Both ends of a servo motor's stator core need the same part, 40,000 a year, to keep the windings off the iron and guide the wire. Datum: the core's end face on the motor axis.

The core has a 36.4 mm bore and twelve teeth 5.2 wide, from radius 20 to 32, the first at 15°. Inside radius 20 they widen into tips, which from radius 18.7 to the bore leave slot mouths 2.6 mm wide. At radius 33.5 it offers 1.6 mm holes at 45° and every 90° on, and may show 1.2 mm bumps, 0.25 high, at 75° and every 90° on. Slot film stands 1.5 mm out of the core.

Coils of 68 turns lie between radius 20.3 and 31.6. At one end their wires finish on 24 pins, 1.1 mm thick and knurled where they are pressed in, in pairs 3 mm apart at radius 33.3 behind each tooth. A ring board, 70 outside and 40 inside, rests 5.5 mm above the core there. The frame narrows to a 70 mm bore at the other end.

The winding reaches about 100 °C and is later potted.

I mould it in flame-retardant glass-filled nylon, which stays stiff under wire tension and grips pressed-in pins. One mould serves both ends; the pin holes simply stay empty at one.

A 1.5 mm plate repeats the teeth and slots, flush with the ends of the film. At 69.4 mm outside it passes the frame's 70 mm bore, and its 37.6 mm bore stays back from the rotor's path.

Cheeks keep the coils in place. The inner ones are 7.2 mm wide and 3.5 high. Outside, a twelve-sided wall rises to 5.5 mm and doubles as the seat for the ring board. Both overhang the slots, so the film can't slide out. Gaps in the outer wall let each coil's ends through to its pins.

The pins stand in posts 4.3 mm high, in holes 1.09 mm wide and 3 deep, a light press; the knurl gives the grip, as a moulded hole can vary by more than that 0.01 mm. Four 1.5 mm pegs locate the part on the core until the coils hold it, and shallow hollows clear the bumps.

The part in CadQuery (millimetres):

```python
"""Insulator."""

import math
import cadquery as cq

TEETH = 12
STATOR_BORE = 36.4
TOOTH_W, TOOTH_FROM, TOOTH_TO, TIP_FROM, SLOT_MOUTH = 5.2, 20, 32, 18.7, 2.6
HALF_PITCH = 180 / TEETH
LOCK_D = 1.2
LOCK_H = 0.25
LOCKS = 4
YOKE_R = 33.5
YOKE_PEG_D = 1.5
YOKE_PEG_L = 2
SLOT_BOTTOM_R = 2
INSULATOR_D, INSULATOR_BORE, INSULATOR_T = 69.4, 37.6, 1.5
INNER_WALL_W, INNER_WALL_H, OUTER_WALL_H, INSULATOR_WALL, POST_H, POST_D = 7.2, 3.5, 5.5, 1.3, 4.3, 2.7
PIN_D = 1.1
PIN_DEPTH = 3
PIN_PRESS = 0.01
PIN_RADIUS = 33.3
PIN_GAP = 3
COIL_FROM = TOOTH_FROM + 0.3
COIL_TO = TOOTH_TO - 0.4


def slope(degrees):
    return math.tan(math.radians(degrees))


def turned_by(point, degrees):
    c, s = math.cos(math.radians(degrees)), math.sin(math.radians(degrees))
    return (point[0] * c - point[1] * s, point[0] * s + point[1] * c)


def at_height(z):
    return cq.Workplane("XY", origin=(0, 0, z))


TOOTH_ANGLES = [HALF_PITCH + 2 * HALF_PITCH * k for k in range(TEETH)]
PIN_PLACES = [turned_by((PIN_RADIUS, side * PIN_GAP / 2), a) for a in TOOTH_ANGLES for side in (-1, 1)]
STATOR_LOCKS, YOKE_PLACES = [[turned_by((YOKE_R, 0), a) for a in TOOTH_ANGLES[first::TEETH // LOCKS]] for first in (2, 1)]


def on_tooth(along, across):
    """A point beside the tooth at +HALF_PITCH, on the side of the slot that lies along X."""
    return turned_by((along, -across), HALF_PITCH)


def tooth_half_width(along, gap):
    """How far from a tooth's middle one may go and stay gap / 2 short of the slot's."""
    return along * slope(HALF_PITCH) - gap / 2 / math.cos(math.radians(HALF_PITCH))


def both_sides(upper):
    return [(x, -y) for x, y in upper if y] + upper[::-1]


def slot_wall():
    """One side of a slot, from the tooth's tip to the middle of the slot's bottom."""
    return [on_tooth(TIP_FROM, tooth_half_width(TIP_FROM, SLOT_MOUTH)), on_tooth(TOOTH_FROM, TOOTH_W / 2), on_tooth(TOOTH_TO, TOOTH_W / 2), (TOOTH_TO / math.cos(math.radians(HALF_PITCH)), 0)]


def slotted_ring(outside, bore, thickness):
    slot = (
        cq.Workplane("XY")
        .polyline(both_sides([(STATOR_BORE / 2 - 1.5, SLOT_MOUTH / 2), *slot_wall()]))
        .close()
        .extrude(thickness)
        .edges("|Z")
        .filter(lambda e: TOOTH_FROM - 0.5 < e.Center().x < TOOTH_TO)
        .fillet(0.3)
        .edges("|Z")
        .edges(">X")
        .fillet(SLOT_BOTTOM_R)
    )
    slots = cq.Workplane("XY").polarArray(0, 0, 360, TEETH).eachpoint(lambda loc: slot.val().moved(loc))
    return cq.Workplane("XY").circle(outside / 2).circle(bore / 2).extrude(thickness).cut(slots)


def insulator_walls():
    """What stands on the insulator's plate: cheeks for the coils, which also shut the slot film in, a seat for the ring board, posts for the pins."""
    reach, inner = 1 / math.cos(math.radians(HALF_PITCH)), COIL_TO + 0.1
    wall_h = OUTER_WALL_H - INSULATOR_T
    outer_wall = (
        at_height(INSULATOR_T)
        .polygon(TEETH, 2 * (inner + INSULATOR_WALL) * reach)
        .extrude(wall_h, taper=1)
        .cut(at_height(OUTER_WALL_H).polygon(TEETH, 2 * inner * reach).extrude(-wall_h, taper=1))
    )
    notches = (
        at_height(OUTER_WALL_H)
        .polarArray(COIL_TO + 0.5, HALF_PITCH, 360, TEETH)
        .rect(4, PIN_GAP + POST_D + 1)
        .extrude(POST_H - OUTER_WALL_H, taper=3)
    )
    inner_walls = (
        at_height(INSULATOR_T)
        .polarArray(COIL_FROM - INSULATOR_WALL / 2 - 0.02, HALF_PITCH, 360, TEETH)
        .rect(INSULATOR_WALL, INNER_WALL_W)
        .extrude(INNER_WALL_H - INSULATOR_T, taper=1)
    )
    post_outline = cq.Sketch().rect(POST_D, PIN_GAP + POST_D).vertices().fillet(1)
    post = at_height(INSULATOR_T).placeSketch(post_outline).extrude(POST_H - INSULATOR_T, taper=1)
    posts = (
        cq.Workplane("XY")
        .polarArray(PIN_RADIUS, HALF_PITCH, 360, TEETH)
        .eachpoint(lambda loc: post.val().moved(loc))
    )
    return outer_wall.cut(notches).union(inner_walls).union(posts)


yoke_pegs = cq.Workplane("XY").pushPoints(YOKE_PLACES).circle(YOKE_PEG_D / 2).extrude(-YOKE_PEG_L, taper=3)
# room for the bumps on the core
lock_recesses = cq.Workplane("XY").pushPoints(STATOR_LOCKS).circle((LOCK_D + 0.3) / 2).extrude(LOCK_H + 0.05, taper=5)
pin_holes = at_height(POST_H).pushPoints(PIN_PLACES).circle((PIN_D - PIN_PRESS) / 2).extrude(-PIN_DEPTH)

result = (
    slotted_ring(INSULATOR_D, INSULATOR_BORE, INSULATOR_T)
    .union(insulator_walls())
    .union(yoke_pegs)
    .cut(lock_recesses)
    .cut(pin_holes)
)
```
